Two of these upright plates form a clevis that holds the rear eye of a mower's lift actuator. The eye is 26 mm wide on an 8 mm bolt, which is the datum. The clevis stands on a base plate whose top is 43.8 mm below the bolt and which reaches from 12 mm ahead of it to 42 mm behind. The actuator's gear case begins 16 mm ahead of the bolt and must stay clear. Thrust acts rearward, 2,000 N at most for the pair. The bolt has to pass both plates squarely, as the actuator tilts a little in use. 2,400 pieces a year, exposed to rain and grass.

Each plate takes 1,000 N. In 3 mm S235 the 8 mm bolt presses with 42 MPa. At the foot the plate is 54 mm long, so 1,000 N × 43.8 mm bends it with 44 N m and 30 MPa.

The outline follows the thrust. The front edge is upright, 12 mm ahead of the bolt, which leaves 4 mm to the gear case. The rear edge rises 17 mm, then slopes up to the eye, so the metal lies behind the bolt, where the push goes. The top is rounded, 12 mm above the bolt's centre.

The blank is laser cut and tumbled. The 8.2 mm hole is finished only after both plates are welded to their base, because weld shrinkage would otherwise put the two holes out of line. The welded bracket is then powder coated with both holes plugged, because 0.1 mm of powder on their walls would close them to 8.0 mm and jam the bolt.

CAD program (CadQuery, mm):

```python
"""Actuator lug. About the actuator's pin; two are welded onto each foot."""

import math
import cadquery as cq
from cadquery.selectors import NearestToPointSelector

PIN_FIT = 8.2
RAIL_Z = 342
PIVOT_Z = 323
LEAN = 4
PIN_R = 66
BRACKET_T = 3
BRACKET_Y = (-12, 42)


def polar(r, angle, about=(0, 0)):
    return about[0] + r * math.cos(math.radians(angle)), about[1] + r * math.sin(math.radians(angle))


PIN = polar(PIN_R, 90 + LEAN)
PIN_Z = PIVOT_Z + PIN[1]

(front, rear), low = BRACKET_Y, RAIL_Z + BRACKET_T - PIN_Z
lug = (
    cq.Workplane("XY")
    .polyline([(front, low), (rear, low), (rear, low + 17), (9, 12), (front, 12)])
    .close()
    .extrude(BRACKET_T)
    .edges(NearestToPointSelector((rear, low + 17, BRACKET_T / 2)))
    .fillet(8)
    .edges(NearestToPointSelector((9, 12, BRACKET_T / 2)))
    .fillet(12)
    .edges(NearestToPointSelector((front, 12, BRACKET_T / 2)))
    .fillet(11)
    .faces(">Z")
    .workplane(origin=(0, 0, 0))
    .hole(PIN_FIT)
)

result = lug
```
